Film rolls on a 76 mm card core are dropped from above over a spindle. This part centres the core near the top and also serves as the brake face that keeps the roll from overrunning. 150 a year.

Heights are above the carriage's plate. A fixed 20 mm steel post runs up the middle. Round it turns an aluminium tube, 40 mm outside, whose upper end is at 360 and is bored 36 mm, 17 deep. A 3.4 mm hole through one side of its wall, 8 mm below that end, is there for a 2.9 x 9.5 tapping screw. Your part fixes into that end and turns with it. A stationary friction ring, 60 mm outside and 36 inside, presses down on your upper face at 410 with about 190 N.

The roll weighs up to 30 kg but rests elsewhere. Film pull on it is up to 127 N sideways. No lubricant may reach the film.

It rubs on a steel post and under a friction ring with no grease allowed, so I make it from acetal, which runs dry. The ring's pressure is only 190 N over 1,810 mm², about 0.1 MPa.

The outside is 75.4 mm, 0.6 under the core's bore, so card cores slide on. It stays full size for 26 mm, then tapers over the last 22 mm to guide a roll that is lowered slightly off centre. The taper ends at 61.4 mm, which still leaves the whole 60 mm friction ring on a flat face.

Below, a spigot 15 mm long and 36.09 mm across presses into the tube, and the wider body sits on the tube's end. A 2.2 mm pilot hole 8 mm down the spigot takes a small tapping screw, so that braking can't turn it in the tube. The bore is 20.3 mm, running on the post.

It is turned from both ends and then drilled.

The part in OpenSCAD (millimetres):

```openscad
// Upper core ring. z = 0 is the shoulder on the tube's end, 360 above the carriage's plate; z points up.

$fn = 96;

CORE_BORE = 76;
UPPER_RING_H = 50;
RING_SCREW_IN = 8;
RING_PILOT = 2.2;
SPINDLE_BORE = 20.3;
SPINDLE_SEAT = 36;

r = CORE_BORE / 2 - 0.3;
top = UPPER_RING_H;
bore = SPINDLE_BORE / 2;
spigot = SPINDLE_SEAT / 2 + 0.045;

module core_ring() {
    difference() {
        rotate_extrude()
            polygon([
                [bore, -15], [spigot - 1, -15], [spigot, -14], [spigot, 0],
                [r - 2, 0], [r, 2], [r, top - 22], [r - 7, top], [bore, top]
            ]);  // for a 76 mm core
        translate([0, 0, -RING_SCREW_IN])
            rotate([0, 90, 0])
                cylinder(d = RING_PILOT, h = SPINDLE_SEAT);
    }
}

core_ring();
```
